- Front closure of a 20 mm air cylinder: bears the 9.96 mm piston rod, holds its seal and takes the outer stop.
- Datum: housing's front face, distances inwards.
- Housing bore 22 mm to a shoulder at 24, then a 21 mm chamber to 30. Air enters the chamber through a 3.5 mm hole centred at 27.5.
- In front: a seal support, whose flange ends at 5.0 and whose 13.9 mm spigot ends at 8.5. A circlip holds it.
- Rod seal 14 x 10 x 2.8; O-ring 19 x 1.5.
- A 15.5 mm bumper washer on the rod must stop at 29.0.
- Proof pressure 1.05 MPa, 317 N forwards; at the outer stop 220 N of thrust and 0.08 J.
- Rod stroke 20 mm, up to 500 mm/s.
- 6,000 a year.

The seal's gland, the rod bore and the outer seat must share one axis, so all three are turned in one chucking from 6061 bar. The cover is hard anodised all over, and the rod runs on that coat without a separate bush. The 14 mm gland is 6.7 mm deep, which leaves about 17 mm of bearing behind it.

The main land is 18.8 mm long and ends 0.2 mm short of the housing's shoulder, so the circlip can be fitted. Air pressure then holds the cover forwards. The O-ring groove has a 19.6 mm root, which squeezes the 1.5 mm cord by 0.3 mm in the 22 mm bore.

A 16 mm nose carries on to 29.0 mm and meets the bumper. It leaves 2.5 mm all round in the chamber, so air reaches the piston even when the rod is fully out.

The part in FreeCAD (millimetres):

```python
"""Rod cover. Bears the rod and holds its seal; air reaches the piston round the nose.

Origin: its front face, 5.0 mm inside the housing's front face; z runs inwards."""

import FreeCAD as App
import Part
from FreeCAD import Vector

ROD = 10
LEAD_IN = 0.3
CLOSURE_D = 22
COVER_SEAT = 24
CLIP_FRONT = 2.5
COVER_D = CLOSURE_D - 0.1
CLIP_T = 1
CLOSURE_PLAY = 0.2  # lets the circlip in; the air holds the cover forwards, against the seal support
ORING_ROOT = 19.6
ORING_SLOT = 2
SUPPORT_X = CLIP_FRONT + CLIP_T
SUPPORT_T = 1.5
SUPPORT_SPIGOT = 3.5  # keeps the seal behind the spanner flats at the rod's front end when the rod is fully in
COVER_X = SUPPORT_X + SUPPORT_T
COVER_L, COVER_NOSE, COVER_NOSE_D, COVER_RING = COVER_SEAT - CLOSURE_PLAY - COVER_X, 5.2, 16, 14
GLAND_D = 14
GLAND_L = SUPPORT_SPIGOT + 3.2


def turned(*outline):
    """A solid of revolution about z, from its (radius, z) corners."""
    points = [Vector(x, 0, z) for x, z in outline]
    face = Part.Face(Part.makePolygon(points + points[:1]))
    return face.revolve(Vector(0, 0, 0), Vector(0, 0, 1), 360)


def ring_groove(r, at):
    """The outline of an O-ring groove that starts at z = at, in a land of radius r."""
    return [(r, at), (ORING_ROOT / 2, at), (ORING_ROOT / 2, at + ORING_SLOT), (r, at + ORING_SLOT)]


r, nose, end, c = COVER_D / 2, COVER_NOSE_D / 2, COVER_L + COVER_NOSE, LEAD_IN
gland, bore, bore_c = GLAND_D / 2, ROD / 2, 0.5
cover = turned(
    # outside, from the front face to the nose
    (r - c, 0), (r, c), *ring_groove(r, COVER_RING), (r, COVER_L - 0.2), (r - 0.2, COVER_L),
    (nose, COVER_L), (nose, end - c), (nose - c, end),
    # rod bore and seal gland, back to the front face
    (bore + bore_c, end), (bore, end - bore_c), (bore, GLAND_L),
    (gland, GLAND_L), (gland, c), (gland + c, 0),
)

result = cover
Part.show(result)
```
